An open desktop laser engraver has two of these bars, front and rear, each tying together a pair of 15 mm wide fore-and-aft rails that lie 880 mm apart between centres and rest on the bar with their undersides 27 mm above the table. Boards 10 mm thick slide underneath, the 4 mm foot plates that the machine stands on are held to the bar's outer face by M3 screws 19.5 mm above the table, at each rail's centre and 21 mm inward of it, reaching 4 mm beyond the plate, while the gantry's wheels stop 18 mm short of the foot plates and its side plates pass 12 mm outside the rail centres, the left one with a screw tip that stands 2.9 mm inward of it at the bar's height. One person lifts the 3.5 kg machine by the middles of both bars, about 17 N each, and 6,000 bars are needed a year.

Between the boards and the rails there are 17 mm of height, and 18 mm of depth in front of the wheels. A 15 mm square bar fits both and leaves 12 mm under it. I extrude it in 6063 and saw it to 895 mm, so its ends are flush with the rails' outer faces and 4.5 mm clear of the passing plates and 1.6 mm clear of the screw tip.

Each face has a T-slot, 5.7 mm wide behind a 3.2 mm mouth, that holds an ordinary M3 nut from turning. The bar then needs no drilling or tapping, and with all four faces alike it can't be fitted wrongly. A relief takes the slot to 4.6 mm deep, so screw tips reaching 4 mm don't bottom.

Lifting gives 17 x 880 / 4 = 3,740 N mm. With a second moment of about 2,900 mm⁴ that is 10 MPa, and the bar sags 1.2 mm. Black anodising finishes it.

The part in CadQuery (millimetres):

```python
"""Cross rail, drawn along z. The origin is its centre, which lies 19.5 above the table."""

import cadquery as cq

RAIL_W = 15
SLOT_MOUTH, SLOT_LIP, SLOT_W, SLOT_DEPTH = 3.2, 1.1, 5.7, 3.7  # T-slot for ISO 4032 M3 nuts
SLOT_RELIEF = 4.6  # room for the screw tips in the cross rails
CROSS_CORE_D = 3
RAIL_R, DIE_R = 1, 0.4  # outer corners, and most other rounded corners of an extrusion
GAUGE = 880  # between the side rails' centres
CROSS_L = GAUGE + RAIL_W


def t_slot():
    """Corners of a T-slot in the rail's +x face, from below upward."""
    x = RAIL_W / 2
    half = [
        (x, SLOT_MOUTH / 2),
        (x - SLOT_LIP, SLOT_MOUTH / 2),
        (x - SLOT_LIP, SLOT_W / 2),
        (x - SLOT_DEPTH, SLOT_W / 2),
        (x - SLOT_DEPTH, SLOT_MOUTH / 2),
        (x - SLOT_RELIEF, SLOT_MOUTH / 2),
    ]
    return [(px, -py) for px, py in half] + half[::-1]


def is_rounded(edge):
    """Whether a lengthwise edge lies at the mouth or the bottom of a T-slot."""
    c = edge.Center()
    across, out = sorted((abs(c.x), abs(c.y)))
    return abs(across - SLOT_MOUTH / 2) < 1e-4 and any(
        abs(out - d) < 1e-4 for d in (RAIL_W / 2, RAIL_W / 2 - SLOT_RELIEF)
    )


rail = cq.Workplane("XY").box(RAIL_W, RAIL_W, CROSS_L).edges("|Z").fillet(RAIL_R)

slot = cq.Workplane("XY").polyline(t_slot()).close().extrude(CROSS_L / 2, both=True)
for angle in (0, 90, 180, 270):
    rail = rail.cut(slot.rotate((0, 0, 0), (0, 0, 1), angle))

rail = rail.edges("|Z").filter(is_rounded).fillet(DIE_R)

core = cq.Workplane("XY").circle(CROSS_CORE_D / 2).extrude(CROSS_L / 2, both=True)
result = rail.cut(core)
```
